Each note of a mechanical bird starts when a cam pushes this lever, which pushes a hanging rocker leg that opens the air valve. Dimensions are in plan, from the lever's pivot, x to the right and y to the back.

- Pivot: a 3.96 mm bush, shared with levers 2 mm above and below.
- Cam: axis at (-31.9, -9.8), 1.5 mm thick, 28.4 mm radius, with notes up to 0.7 mm high. The floors between notes are only 0.45 mm wide, between flanks of 30 and 60°, with 0.5 mm hollows. It is read 22.6° clockwise of the line from its axis to the pivot.
- Rocker leg: a flat face at x = 24.3, from y = -33.5 to -38.5. A full note must move it at least 1.7 mm to the right, against about 0.5 N.
- Return spring: hooked to a post at (17, 10), pulling about 0.6 N.

Up to 7.5 notes a second; 200 levers a year.

The lever has to enlarge 0.7 mm of cam lift to 1.7 mm or more. With the nose 13 mm from the pivot and the tip 36.5 mm in front of it, the gain is 2.8, and a full note moves the leg about 2 mm.

The nose has 0.35 mm radius, smaller than the cam's hollows, so it reaches the floor between two notes. From the hub the arm runs down outside the cam's rim to a knee, where the nose branches off, and then slants away to the leg. The tip is rounded to 1.5 mm, because it slides about 1.3 mm along the flat face as the lever swings.

I laser cut it from 1.5 mm C45, which suits a nose that rubs all day, and ream the pivot to 4 mm. The arm is 4 mm wide at the knee and tapers to 3; at 0.5 N it bends less than 0.01 mm, so no note is lost. A short tail 10 mm behind the pivot has a 1.5 mm hole for the spring's hook.

CAD program (build123d, mm):

```python
"""Note lever."""

from math import acos, atan2, cos, degrees, dist, radians, sin
from build123d import *

def polar(radius, angle, about=(0, 0)):
    return (about[0] + radius * cos(radians(angle)), about[1] + radius * sin(radians(angle)))


def bearing(start, end):
    """Direction from one point to another, in degrees."""
    return degrees(atan2(end[1] - start[1], end[0] - start[0]))


def corner(a, b, opposite):
    """Angle of a triangle between its sides a and b."""
    return degrees(acos((a * a + b * b - opposite * opposite) / (2 * a * b)))


def seen_from(origin, point):
    return (point[0] - origin[0], point[1] - origin[1])


POSTS = [(0, 0), (0, -35)]
PIVOT_D = 2
PIN_D = 1.5
STUD_D = 4
GREAT_MODULE = 0.6
WHEEL_TEETH = 96
CAM_TEETH = 32
CAM_AT = tuple((a + b) / 2 for a, b in zip(*POSTS))
BARREL_AT = polar(GREAT_MODULE * (WHEEL_TEETH + CAM_TEETH) / 2, 150, CAM_AT)
CAM_T = 1.5
AIR_R = 28.4
LEVER_R, LEVER_HUB, LEVER_W, LEVER_TAIL = 33.4, 3.5, 4, 10
LEVER_AT = polar(LEVER_R, 17, BARREL_AT)
NOTE_ARM = 13
NOTE_NOSE = 0.35
NOTE_READ = bearing(BARREL_AT, LEVER_AT) - corner(LEVER_R, AIR_R + NOTE_NOSE, NOTE_ARM)
ROCKER_AT = (22, 54.5)
ROCKER_LEG = (-36, -22)
ROCKER_TOE = -27
ROCKER_FACE = ROCKER_AT[0] + PIVOT_D / 2


def arm(*knots):
    """Outline of a lever through (point, radius) knots."""
    with BuildSketch() as outline:
        for (a, ra), (b, rb) in zip(knots, knots[1:]):
            way, flare = bearing(a, b), degrees(acos((ra - rb) / dist(a, b)))
            with BuildLine():
                ends = [polar(ra, way + flare, a), polar(ra, way - flare, a), polar(rb, way - flare, b), polar(rb, way + flare, b)]
                ThreePointArc(ends[0], polar(ra, way + 180, a), ends[1])
                Line(ends[1], ends[2])
                ThreePointArc(ends[2], polar(rb, way, b), ends[3])
                Line(ends[3], ends[0])
            make_face()
    return outline.sketch


def cut_holes(outline, *groups):
    """An outline less groups of (diameter, places)."""
    with BuildSketch() as pierced:
        add(outline)
        for d, places in groups:
            with Locations(*places):
                Circle(d / 2, mode=Mode.SUBTRACT)
    return pierced.sketch


def on_cam(radius, angle):
    """A point round the cam's axis, seen from the lever's pivot."""
    return seen_from(LEVER_AT, polar(radius, angle, BARREL_AT))


def lever_outline(nose, nose_r, read, *beyond):
    knee = on_cam(LEVER_R, read)
    with BuildSketch() as outline:
        add(arm(((0, LEVER_TAIL), LEVER_W / 2), ((0, 0), LEVER_HUB), (knee, LEVER_W / 2), *beyond))
        add(arm((knee, LEVER_W / 2 - 0.2), (on_cam(nose + nose_r, read), nose_r)))
    return cut_holes(outline.sketch, (STUD_D, [(0, 0)]), (PIN_D, [(0, LEVER_TAIL)]))


tip = seen_from(LEVER_AT, (ROCKER_FACE - PIN_D, (ROCKER_TOE + ROCKER_LEG[1]) / 2 - 0.5))
with BuildPart() as lever:
    extrude(lever_outline(AIR_R, NOTE_NOSE, NOTE_READ, (tip, PIN_D)), CAM_T)

result = lever.part
```
